This is the body of a one-unit (44.45 mm) cable panel for indoor 10-inch racks, 20,000 a year: it holds twenty 6 mm cords weighing 50 N, lets them in and out sideways above and below without unplugging, and passes 11.7 mm plugs to the rear. Measured from the rails' front face, behind which nothing may reach, and from the panel's centre, it takes M6 screws at 236.5 x 31.75 mm on rails up to 1.5 mm off sideways, between cabinet sides 260 mm apart. A 207 mm long cover with no fastening of its own closes it: the cover's two straight lips have inner edges 34.7 mm apart and 39.9 mm forward, its face has its inside 47 mm forward, and it must slide lengthwise at about 15 N and resist a 30 N push to the front.

Cords that stay plugged in need slots open to the front, so both walls become rows of fingers: seven slots, 10 mm wide, at a 27 mm pitch. The same fingers can hold the cover. Each has a neck where a lip lies and, with the cover on, a tip flared by 16 degrees that overlaps it by 1.1 mm.

The shape is drawn without the cover, as it is stamped. Stamped as the cover holds them, the walls would hardly press on the lips, so the die leaves each one 0.9 degrees further open, leaning 0.1 degrees inward instead of 1, and within 0.2 mm at the neck. Once painted, each wall is then sprung in by 0.7 mm. At a friction of 0.25, sliding at 15 N means 30 N from each wall. That bends the floor, so the rear opening is split into two 64 x 16 mm windows. The 79 mm of metal left on the centre line, not counting the ears, sees 6 x 30 x 39.4 / 79 = 90 MPa, below the 140 MPa yield of DC01.

One blank of 1 mm steel, stamped in a progressive die and powder-coated, gives floor, walls and ears without a joint. Oblong 10.5 x 6.6 mm holes take up the rails' error. Small notches end each wall's bend at the ears, and 3 mm chamfers on the tips guide cords in.

The part in FreeCAD (millimetres):

```python
"""Duct, lying on its back: Z points forward from the rails' front face, Y up in the rack."""

import math

import FreeCAD as App
import Part
from FreeCAD import Vector

T = 1.0                     # sheet, both pieces
BEND_R = 0.8                # inside radius at the walls' feet and on the cover
WIDTH = 254.4               # over the ears
COAT = 0.08                 # powder, on each face
HEIGHT = 43.65 - 2 * COAT   # as coated, an EIA-310 panel of one unit
DEPTH = 48                  # from the rails to the cover's face
LENGTH = 207                # duct and cover
EAR_W, EAR_R = 42, 2
RACK_X, RACK_Y = 236.5, 31.75   # 10-inch rack: across the rails; first to third hole of an EIA-310 unit
FIXING_L, FIXING_W = 10.5, 6.6  # oblong holes for M6
RELIEF_W, RELIEF_Y = 2, 19.4    # notch where a wall's bend meets an ear
WINDOW_L, WINDOW_W = 64, 16     # cords pass to the rear
WINDOW_PITCH = 104              # the bridge between them carries the walls' grip
SLOTS, SLOT_W, SLOT_PITCH = 7, 10, 27
SLOT_FOOT = 6.5             # from the back to the bottom of a slot
WALL, SHOULDER, TIP = 31.5, 8.5, 5
LEAN = 1                    # degrees inward, with the cover on
SPRING = 0.9                # degrees that a wall opens without the cover: it grips by 0.7 as coated
SHOULDER_BEND = 28
NECK_BEND = 45              # the tips flare only so far that they catch 1 behind the lips
FINGER_R = 3
TIP_CHAMFER = 3


def polar(length, angle):
    a = math.radians(angle)
    return Vector(0, length * math.cos(a), length * math.sin(a))


wall_way = 90 + LEAN - SPRING   # free, as the die leaves it
shoulder_way = wall_way + SHOULDER_BEND
tip_way = shoulder_way - NECK_BEND
foot = Vector(0, HEIGHT / 2 - T / 2, T / 2)
shoulder = foot + polar(WALL, wall_way)
neck = shoulder + polar(SHOULDER, shoulder_way)
tip = neck + polar(TIP, tip_way)
DUCT_CORNERS, DUCT_RADII = [foot, shoulder, neck, tip], [BEND_R, FINGER_R, FINGER_R]
DUCT_WAYS = [0, wall_way, shoulder_way, tip_way, tip_way]   # before and after each corner


def bent_channel(corners, ways, radii, length):
    """A channel of sheet along X, from the corners, ways and inside radii of one half."""
    sides, bends = [], []
    for offset in (-T / 2, T / 2):  # outer face, inner face
        side = []
        for corner, way, next_way in zip(corners, ways, ways[1:]):
            miter = offset / math.cos(math.radians(next_way - way) / 2)
            side.append(corner + polar(miter, (way + next_way) / 2 + 90))
        sides.append(side)
        for p, way, next_way, r in zip(side, ways, ways[1:], radii):
            bends.append((p, r + T / 2 - math.copysign(offset, offset * (next_way - way))))

    half = sides[0] + sides[1][::-1]
    outline = half + [Vector(0, -p.y, p.z) for p in reversed(half)]
    face = Part.Face(Part.makePolygon(outline + outline[:1]))
    channel = face.extrude(Vector(length, 0, 0)).translated(Vector(-length / 2, 0, 0))
    for p, r in bends:
        middles = (p, Vector(0, -p.y, p.z))
        edges = [
            e for e in channel.Edges
            if any(e.CenterOfMass.distanceToPoint(m) < 0.01 for m in middles)
        ]
        channel = channel.makeFillet(r, edges)
    return channel


def slot(centre, length, width, way, depth):
    """An oblong prism: length over its round ends along the unit vector way, extruded by depth."""
    side = way.cross(depth).normalize() * (width / 2)
    end = way * ((length - width) / 2)
    cap = way * (length / 2)
    a, b = centre + end - side, centre + end + side
    c, d = centre - end + side, centre - end - side
    outline = Part.Wire([
        Part.Arc(a, centre + cap, b).toShape(),
        Part.LineSegment(b, c).toShape(),
        Part.Arc(c, centre - cap, d).toShape(),
        Part.LineSegment(d, a).toShape(),
    ])
    return Part.Face(outline).extrude(depth)


X, Y, Z = Vector(1, 0, 0), Vector(0, 1, 0), Vector(0, 0, 1)

# Floor and walls
duct = bent_channel(DUCT_CORNERS, DUCT_WAYS, DUCT_RADII, LENGTH)

# Cable slots through both walls
slots = [
    slot(
        Vector((i - (SLOTS - 1) / 2) * SLOT_PITCH, -HEIGHT, SLOT_FOOT + DEPTH / 2),
        DEPTH, SLOT_W, Z, Y * (2 * HEIGHT),
    )
    for i in range(SLOTS)
]
duct = duct.cut(slots)

# Both corners of each finger's tip
tip_corners = [
    e for e in duct.Edges
    if abs(e.Length - T) < 0.01 and e.CenterOfMass.z > neck.z + TIP / 2
]
duct = duct.makeChamfer(TIP_CHAMFER, tip_corners)

# Ears
ears = Part.makeBox(WIDTH, EAR_W, T, Vector(-WIDTH / 2, -EAR_W / 2, 0))
ears = ears.makeFillet(EAR_R, [e for e in ears.Edges if e.BoundBox.ZLength > T / 2])
ears = ears.cut(Part.makeBox(LENGTH, EAR_W, T, Vector(-LENGTH / 2, -EAR_W / 2, 0)))
duct = duct.fuse(ears)

# Rack holes, floor windows and bend reliefs
openings = []
for i in (-0.5, 0.5):
    openings.append(slot(Vector(i * WINDOW_PITCH, 0, 0), WINDOW_L, WINDOW_W, X, Z * T))
    for j in (-0.5, 0.5):
        fixing = Vector(i * RACK_X, j * RACK_Y, 0)
        relief = Vector(i * (LENGTH + RELIEF_W), j * EAR_W, 0)
        openings.append(slot(fixing, FIXING_L, FIXING_W, X, Z * T))
        openings.append(slot(relief, EAR_W - 2 * RELIEF_Y, RELIEF_W, Y, Z * T))
result = duct.cut(openings).removeSplitter()
Part.show(result)
```
